- Purpose: enclose the upper end of a mask aligner's 500 W lamp, carry the lamp, and let cooling air in without letting light out.
- Datum: the lamp's upright axis, and the top of the plate on which the part stands.
- Plate below: 140 mm wide; it reaches 68 mm forward and 102 mm back. It can be drilled from below.
- Lamp carrier: a bar 36 mm wide across the top, 122 mm above the plate. Two 3 mm pins, 66.5 mm left and right of the axis, place it.
- Lid: 14 mm thick, over the carrier.
- Lamp socket: 36 mm across, at up to 15 kV in ignition.
- Air comes in on the left, behind a baffle 94 mm wide and 42 mm high.
- A heat cut-out (120 °C) sits inside the front wall, a lid switch inside the right.
- A ceramic post with an M4 stud, inside the back wall, holds the socket's lead off the hood. It stands 38 mm left of the axis and 60 mm above the plate.
- A hasp outside the front wall joins hood and plate. One M4 screw holds it to the hood, in the middle and 5 mm above the plate.
- 50 a year, with money only for small, simple tools.

The hood is a short tube with the same section all the way up, so I saw it from a hollow 6063 extrusion and anodise it. It has no seam for light to leak through. The year's need is only 50 x 122 mm = 6.1 m, so the die's cost must still be checked against a budget for small tools.

The section is 140 x 136 mm with 7 mm walls. Its outer corners are cut by 16 mm and the inner ones rounded to 20 mm, which keeps 6.9 mm there, an even wall. Between the socket and the walls there are at least 61 − 18 = 43 mm of air against 15 kV.

Three vents of 22 x 20 mm in the left wall lie wholly behind the baffle.

The walls are thick enough for threads in their ends: four M3 at the foot and two at the top for the lid. The carrier's pins are pressed 6 mm deep into the top.

CAD program (FreeCAD, mm):

```python
"""Lamp hood."""

import FreeCAD as App
import Part
from FreeCAD import Vector

UP, DOWN, RIGHT, FRONT = Vector(0, 0, 1), Vector(0, 0, -1), Vector(1, 0, 0), Vector(0, -1, 0)
PITCH = {3: 0.5, 4: 0.7}
CLEARANCE = {3: 3.4, 4: 4.5}
CAP_HEAD = {3: (5.5, 3, 2.5), 4: (7, 4, 3)}  # across, high, key


class Span:
    """The room that a piece takes: (from, to) along each axis, or one number for that much to both sides."""

    def __init__(self, x, y, z):
        x, y, z = (a if isinstance(a, tuple) else (-a, a) for a in (x, y, z))
        (self.x0, self.x1), (self.y0, self.y1), (self.z0, self.z1) = self.x, self.y, self.z = x, y, z
        self.size = tuple(b - a for a, b in (x, y, z))


def grid(xs, ys, zs):
    many = lambda a: a if isinstance(a, (tuple, list)) else (a,)
    return [Vector(x, y, z) for x in many(xs) for y in many(ys) for z in many(zs)]


def pair(half, middle=0):
    return (middle - half, middle + half)


def row(count, pitch, middle=0):
    return [middle + (k - (count - 1) / 2) * pitch for k in range(count)]


LAMP_Y = 655
LAMP_HOOD, LAMP_HOOD_CORNER, LAMP_HOOD_WALL = Span(70, (587, 723), (2000, 2122)), 16, 7
CARRIER_PIN, CARRIER_PIN_SEAT = (12, 3), 2.98
CARRIER_PINS = grid(pair(LAMP_HOOD.x1 - LAMP_HOOD_WALL / 2), LAMP_Y, LAMP_HOOD.z1 - CARRIER_PIN[0] / 2)
LAMP_HOOD_HOLES = grid(pair(66), pair(46, LAMP_Y), LAMP_HOOD.z0)
LAMP_LID_HOLES = [Vector(p.x, p.y, LAMP_HOOD.z1) for p in LAMP_HOOD_HOLES[1:3]]
LAMP_VENTS = [Span((LAMP_HOOD.x0, LAMP_HOOD.x0 + LAMP_HOOD_WALL), pair(11, y), (2012, 2032)) for y in row(3, 30, LAMP_Y)]
LAMP_HASP_HOLE = Vector(0, LAMP_HOOD.y0, 2005)
LAMP_SWITCH_HOLES = grid(pair(24), LAMP_HOOD.y0 + LAMP_HOOD_WALL, 2005)
COVER_PLUNGER = (4, 12)
LID_SWITCH_HOLES = grid(LAMP_HOOD.x1 - LAMP_HOOD_WALL, 630, pair(6, LAMP_HOOD.z1 - COVER_PLUNGER[1] - 14))
LEAD_POST = Vector(-38, LAMP_HOOD.y1 - LAMP_HOOD_WALL, 2060)


def edges_along(shape, way):
    return [e for e in shape.Edges if abs(e.tangentAt(e.FirstParameter).dot(way)) > 0.999]


def block(span, radius=0, way=UP):
    """A box, with its edges along one axis rounded."""
    box = Part.makeBox(*span.size, Vector(span.x0, span.y0, span.z0))
    return box.makeFillet(radius, edges_along(box, way)) if radius else box


def bore(d, ends, points, way):
    """Cylinders from one end to the other, measured from each point that way."""
    return [Part.makeCylinder(d / 2, ends[1] - ends[0], p + way * ends[0], way) for p in points]


def clear(d, points, way, grip, sink=0):
    """Clearance holes and counterbores for these screws."""
    holes = bore(CLEARANCE[d], (0, grip), points, way)
    if sink:
        holes += bore(CAP_HEAD[d][0] + 1, (grip, grip + sink), points, way)
    return holes


def tap(d, points, way, bite=0, through=0):
    """Tapped holes for these screws: the thread runs two pitches past the tip and the drill two further, or right through a plate that thick."""
    pitch = PITCH[d]
    depth = through or bite + 2 * pitch
    holes = bore(d, (-depth, 0), points, way)
    if not through:
        holes += bore(d - pitch, (-depth - 2 * pitch, -depth), points, way)
    return holes


h = LAMP_HOOD
hood = block(h)
hood = hood.makeChamfer(LAMP_HOOD_CORNER, edges_along(hood, UP))
hood = hood.cut(block(Span(h.x1 - LAMP_HOOD_WALL, (h.y0 + LAMP_HOOD_WALL, h.y1 - LAMP_HOOD_WALL), h.z), 20))
for vent in LAMP_VENTS:
    hood = hood.cut(block(vent, 2, RIGHT))

holes = clear(3, LAMP_SWITCH_HOLES, FRONT, LAMP_HOOD_WALL)
holes += clear(3, LID_SWITCH_HOLES, RIGHT, LAMP_HOOD_WALL - 3.2, sink=3.2)
holes += tap(3, LAMP_HOOD_HOLES, DOWN, bite=16 - 11.5)
holes += tap(3, LAMP_LID_HOLES, UP, bite=20 - 14)
holes += tap(4, [LAMP_HASP_HOLE, LEAD_POST], FRONT, through=LAMP_HOOD_WALL)
holes += bore(CARRIER_PIN_SEAT, (-1, CARRIER_PIN[0]), CARRIER_PINS, UP)
for hole in holes:
    hood = hood.cut(hole)

# sizes count from the machine's planes, and the piece sits about its own origin
result = hood.removeSplitter().translated(Vector(0, -LAMP_Y, -h.z0))
Part.show(result)
```
